This is the body of a fanless 100 W motor: it holds the stator against 0.95 N m, sheds 16 W into 40 °C air and joins the two end pieces, inside a 75 mm square. Between end faces 66 mm apart it takes a stator stack 54.08 ±0.04 outside, lying 7 to 42 mm from the front, with coils to 47 and a 3.1 mm notch on the lead side whose floor is 25.8 from the axis; end spigots of 53.97, each 2 long; and four M3 screws running the full length on a 50 mm circle at the diagonals. An M16 x 1.5 cable gland, 19 across flats, enters from the lead side, and an M3 earth terminal must be reachable from the open rear; the yearly need is 2,000.

Fins, tube and an earth rib all run lengthwise, so one extruded section in 6063-T6 gives them, and only the ends, bores and holes are machined.

The tube is 58 mm with seven fins a side, their tips on a 62 mm square. On the lead side the middle fins merge into a 25.6 mm land, a flat seat for the gland. The gland's hole sits at 55, behind the coils.

The bore is 54 0/-0.02, so the stack is shrunk in, 0.04 to 0.14 tight, against a shoulder at 42. In 40 °C air the body runs at about 100 °C and outgrows the steel by 11.4 × 10⁻⁶ × 80 × 54 = 0.05, so the loosest fit ends 0.01 slack. A 3 mm dowel through the wall at 10 enters the notch and still holds the angle, but nothing then keeps the stack against its shoulder. The stack's designer is therefore asked to narrow its outside to 54.09 ±0.03, inside the limits given, which is at least 0.06 tight cold and 0.01 hot in the same bore. A stack under 54.06 is not to be shrunk in. The tightest fit loads the plain 2 mm wall to as much as 70,000 × 0.14 / 54 = 181 MPa, above the alloy's minimum yield of 170, and the edge of the dowel's hole to more; it needs a trial.

The rib is bored away except for 10 mm, ending 7 mm inside the rear face, where the earth screw goes in.

The model, in build123d:

```python
"""Finned shell. z = 0 is its front face and x points to the lead side; names that end in _X count from the motor's mounting face, 8 mm further forward."""

import math
from functools import cache
from build123d import *

CLEAR = {2.5: 2.7, 3: 3.4, 4: 4.5}
LEAD_IN = 0.5
DIAGONALS = (45, 135, 225, 315)
FLANGE_T = 6
STEP_T = 2
SHELL_L, SHELL_D, SHELL_AF = 66, 58, 62
FINS, FIN_PITCH, FIN_T, FIN_TIP_R, FIN_ROOT_R = 7, 6, 1.6, 0.6, 0.5
GLAND_LAND = 4 * FIN_PITCH + FIN_T  # solid between the fins on the lead side, +x
SHELL_RAW_BORE, SHELL_BORE = 52, 54  # bored 0/-0.02 for a stack of 54.06 to 54.12, which still grips at 100 C
SPIGOT_L = 2
TIE_R = 25
EARTH_R, EARTH_RIB_W, EARTH_RIB_L, EARTH_X, RIB_CUT_D = 22.8, 6, 10, 67, 52.4  # a rib of the extrusion, bored away but for this length, takes the earth screw
SHELL_X = FLANGE_T + STEP_T
POWER_GLAND_X = 63
STATOR_X = 15
STATOR_PIN = (3, 5)
STATOR_PIN_X = 18
LAMINATIONS, LAMINATION_T = 70, 0.5
STATOR_PIN_HOLE = STATOR_PIN[0] - 0.02  # an undersize reamer: the hole is open to the outside, and only its grip keeps the dowel in
STACK_L = LAMINATIONS * LAMINATION_T


def polar(radius, angle):
    return radius * math.cos(math.radians(angle)), radius * math.sin(math.radians(angle))


def on_diagonals(radius):
    return [polar(radius, angle) for angle in DIAGONALS]


def section(points, plane=Plane.XZ):
    """Half of a round piece, as (radius, z) corners."""
    with BuildSketch(plane) as sketch:
        Polygon(*points, align=None)
    return sketch.sketch


def turned(outside, inside=None):
    """Half of a turned piece, from (diameter, z) corners outside and inside, both with z rising."""
    inside = inside or [(0, outside[0][1]), (0, outside[-1][1])]
    return section([(d / 2, z) for d, z in [*outside, *reversed(inside)]])


def corners(face):
    """The vertices of an outline at which it has a kink."""
    edges = face.outer_wire().edges()
    kinked = []
    for vertex in face.outer_wire().vertices():
        a, b = [e.tangent_at(end) for e in edges for end in (0, 1) if (e.position_at(end) - Vector(vertex)).length < 1e-5]
        if abs(a.dot(b)) < 0.999:
            kinked.append(vertex)
    return kinked


@cache
def shell_profile():
    """The extruded section: a tube with seven fins a side, whose tips lie on a square, and one rib inside."""
    with BuildSketch() as room:
        Circle(SHELL_RAW_BORE / 2)
        SlotCenterPoint((0, SHELL_D / 2), (0, EARTH_R), EARTH_RIB_W, mode=Mode.SUBTRACT)
        fillet(corners(room.face()), 2 * FIN_ROOT_R)
    with BuildSketch() as profile:
        Circle(SHELL_D / 2)
        with GridLocations(0, FIN_PITCH, 1, FINS):
            RectangleRounded(SHELL_AF, FIN_T, FIN_TIP_R)
        with GridLocations(FIN_PITCH, 0, FINS, 1):
            RectangleRounded(FIN_T, SHELL_AF, FIN_TIP_R)
        with Locations((SHELL_AF / 4, 0)):
            RectangleRounded(SHELL_AF / 2, GLAND_LAND, FIN_TIP_R)
        fillet(corners(profile.face()), FIN_ROOT_R)
        add(room.sketch, mode=Mode.SUBTRACT)
        with Locations(*on_diagonals(TIE_R)):
            Circle(CLEAR[3] / 2, mode=Mode.SUBTRACT)
    return profile.sketch


STATOR_SEAT = STATOR_X + STACK_L - SHELL_X
REAR_SEAT = SPIGOT_L + 0.5
EARTH_Z = EARTH_X - SHELL_X
SHELL_FRONT_BORE = [(SHELL_BORE + 2 * LEAD_IN, 0), (SHELL_BORE, LEAD_IN), (SHELL_BORE, STATOR_SEAT), (RIB_CUT_D, STATOR_SEAT), (RIB_CUT_D, EARTH_Z - EARTH_RIB_L)]
SHELL_REAR_BORE = [(RIB_CUT_D, EARTH_Z), (RIB_CUT_D, SHELL_L - REAR_SEAT), (SHELL_BORE, SHELL_L - REAR_SEAT), (SHELL_BORE, SHELL_L - LEAD_IN), (SHELL_BORE + 2 * LEAD_IN, SHELL_L)]

with BuildPart() as shell:
    extrude(shell_profile(), SHELL_L)
    revolve(turned(SHELL_FRONT_BORE), mode=Mode.SUBTRACT)
    revolve(turned(SHELL_REAR_BORE), mode=Mode.SUBTRACT)
    with BuildSketch(Plane.YZ):
        with Locations((0, POWER_GLAND_X - SHELL_X)):
            Circle(16 / 2)
        with Locations((0, STATOR_PIN_X - SHELL_X)):
            Circle(STATOR_PIN_HOLE / 2)
    extrude(amount=SHELL_AF, mode=Mode.SUBTRACT)
    with Locations((0, EARTH_R, EARTH_Z)):
        Hole(3 / 2, EARTH_RIB_L)

result = shell.part
```
